This plate is the fixed core of a bicycle shifter, 300,000 a year, used in rain. Positions are (x, y) in mm from the axle. It holds the axle by a 5.1 mm square neck, and three riveted posts, their shanks 3.1 mm before they are set, at (10.8, 10.6), (-9.3, 9.3) and (20.9, -4.8); one takes 305 N, 9.5 mm below the plate, and a second plate, 10.7 mm below this one, steadies all three. A clamp tongue lies on top, its heel along y = -17.4, with M3 countersunk screws from below at (-4.9, -13) and (-8.8, -7.1); a spool turns 0.2 mm beneath. Spring hooks enter at (-1.3, 7.2), (13.5, 4.7) and (17.8, -0.3). A nylon boss pushes toward the axle with 250 N; its face stands 24.3 mm out along a line at 8° to x, from 7 to 17 mm right of that line. A 2.4 mm housing rib passes through, its near face 16.4 mm out at -23°.

The plate gathers every shifting force and passes it to the clamp, so it is steel: S355, 2.5 mm thick, stamped, tumbled and zinc-plated against rain. At that thickness the M3 heads sink fully, 0.1 mm below the face, and the spool passes under them. The countersinks are drilled after stamping.

The axle's hole is a 5.3 mm square, which stops the axle turning when its nut is tightened. The post holes are 3.2 mm. The hook holes are 2.5 mm, one sheet thickness, so that the punches last.

A spur, 8 mm wide, reaches out to 0.2 mm from the boss. They meet over about 3.5 × 2.5 mm, so 250 N presses the nylon with 29 MPa. The spur also carries the outermost post. A notch beside it lets the housing rib through. The rear edge is straight at y = -17.3, so the tongue's heel lies along it and keys the plate.

The model, in FreeCAD:

```python
"""Base plate."""

import math

import FreeCAD as App
import Part
from FreeCAD import Vector

WIRE_ANGLE = 8
THICK_SHEET = 2.5
BASE_Z = 38
NECK_HOLE = 5.3
PIN_HOLE = 3.2
HOLD_ANGLE = -4
HOLD_REACH = 11.3
PIVOT_OUT = 10
WALL_R = 16.4
WALL_ANGLE = 337
STOP_R = 13.1
STOP_ANGLE = 135
CATCH_R = 21.5
CATCH_ANGLE = -13
BASE_PLATE = [(12, 14.7, 3.5), (0, 11, 8), (-10.6, 14, 3.5), (-13.5, 10, 3), (-11, 1.6, 4), (-13.8, -5, 4), (-11.7, -17.3, 1.5), (1, -17.3, 6)]
SPUR_FROM, SPUR_ASIDE, SPUR_W, SPUR_PLAY = 17.3, -11.5, 8, 0.2  # the base plate's spur takes the casing's thrust from the cable boss
SPOOL_SPRING = dict(wire=0.8, r=7.1, pitch=0.95, turns=3, hand=1, foot=(7.35, 185, -3.4), top=(7.35, 100, 3.6), preload=50)
HOLD_SPRING = dict(wire=0.5, r=2.65, pitch=0.95, turns=6, hand=-1, foot=(6.5, -46.5, -2.6), top=(6.5, -65, 3), preload=80)
CATCH_SPRING = dict(wire=0.3, r=2.65, pitch=1.05, turns=6, hand=-1, foot=(6.5, -76.4, -7.5), top=(5.5, 125, 4.1), preload=70,
                    keeper=1.9)  # the top hook is bent over the base plate, and the spring hangs by it clear of the holding pawl
HOOK_HOLE = 2.5
BOSS_FROM = 24.3
BAND_SCREWS = [(-4.9, -13), (-8.8, -7.1)]
SINK_HOLE, SINK_HEAD, HEAD_SUNK = 3.4, 6.72, 0.1  # ISO 10642; the spool passes under the heads
SINK_D = SINK_HEAD + 2 * HEAD_SUNK


def polar(r, angle, aside=0):
    """The point that lies r out along that angle and aside to the left of it."""
    a = math.radians(angle)
    return Vector(r * math.cos(a) - aside * math.sin(a), r * math.sin(a) + aside * math.cos(a), 0)


def corner(angle, r, aside=0, radius=0):
    """A corner that lies r out along that angle and aside to the left of it."""
    at = polar(r, angle, aside)
    return at.x, at.y, radius


HOLD_AT = polar(PIVOT_OUT, HOLD_ANGLE, HOLD_REACH)
CATCH_AT = polar(CATCH_R, CATCH_ANGLE)
POSTS = [HOLD_AT, polar(STOP_R, STOP_ANGLE), CATCH_AT]


def rounded(z, corners):
    """The face within corners (x, y, radius), at that height."""
    points = [Vector(x, y, z) for x, y, _ in corners]
    arcs = []
    for i, (_, _, radius) in enumerate(corners):
        at = points[i]
        back = (points[i - 1] - at).normalize()
        ahead = (points[(i + 1) % len(points)] - at).normalize()
        inward = (back + ahead).normalize()
        half = back.getAngle(ahead) / 2
        run = radius / math.tan(half)
        middle = at + inward * (radius / math.sin(half) - radius)
        arcs.append((at + back * run, middle, at + ahead * run))
    edges = []
    last = arcs[-1][2]
    for start, middle, end in arcs:
        edges.append(Part.LineSegment(last, start).toShape())
        edges.append(Part.Arc(start, middle, end).toShape())
        last = end
    return Part.Face(Part.Wire(edges))


def make_hole(x, y, d):
    return Part.makeCylinder(d / 2, THICK_SHEET, Vector(x, y, BASE_Z))


def make_base_plate():
    tip = BOSS_FROM - SPUR_PLAY
    notch = [corner(WALL_ANGLE, WALL_R - 0.5, *c) for c in ((-4, 6), (3.1, 1.6))]  # round the declutching wall
    spur = [corner(WIRE_ANGLE, *c) for c in ((SPUR_FROM, SPUR_ASIDE, 1.5), (tip, SPUR_ASIDE, 1), (tip, SPUR_ASIDE + SPUR_W, 4))]
    hooks = [at + hook_hole(spring, "top", HOOK_HOLE) for at, spring in ((Vector(), SPOOL_SPRING), (HOLD_AT, HOLD_SPRING), (CATCH_AT, CATCH_SPRING))]
    neck = Part.makeBox(NECK_HOLE, NECK_HOLE, THICK_SHEET, Vector(-NECK_HOLE / 2, -NECK_HOLE / 2, BASE_Z))
    upright = [e for e in neck.Edges if abs(e.tangentAt(e.FirstParameter).z) > 0.9]
    holes = [neck.makeFillet(0.4, upright)]
    holes += [make_hole(p.x, p.y, PIN_HOLE) for p in POSTS]
    holes += [make_hole(p.x, p.y, HOOK_HOLE) for p in hooks]
    # the screws go in from below
    for x, y in BAND_SCREWS:
        holes.append(make_hole(x, y, SINK_HOLE))
        holes.append(Part.makeCone(SINK_D / 2, SINK_HOLE / 2, (SINK_D - SINK_HOLE) / 2, Vector(x, y, BASE_Z)))
    plate = rounded(BASE_Z, [*BASE_PLATE, *notch, *spur]).extrude(Vector(0, 0, THICK_SHEET))
    return plate.cut(holes).removeSplitter()


def hook_hole(spring, end, d):
    """The centre of the hole on whose side that hook presses."""
    reach, angle, _ = spring[end]
    presses = spring["hand"] * (90 if end == "foot" else -90)
    return polar(reach, angle) - polar((d - spring["wire"]) / 2, angle + presses)


result = make_base_plate()
Part.show(result)
```
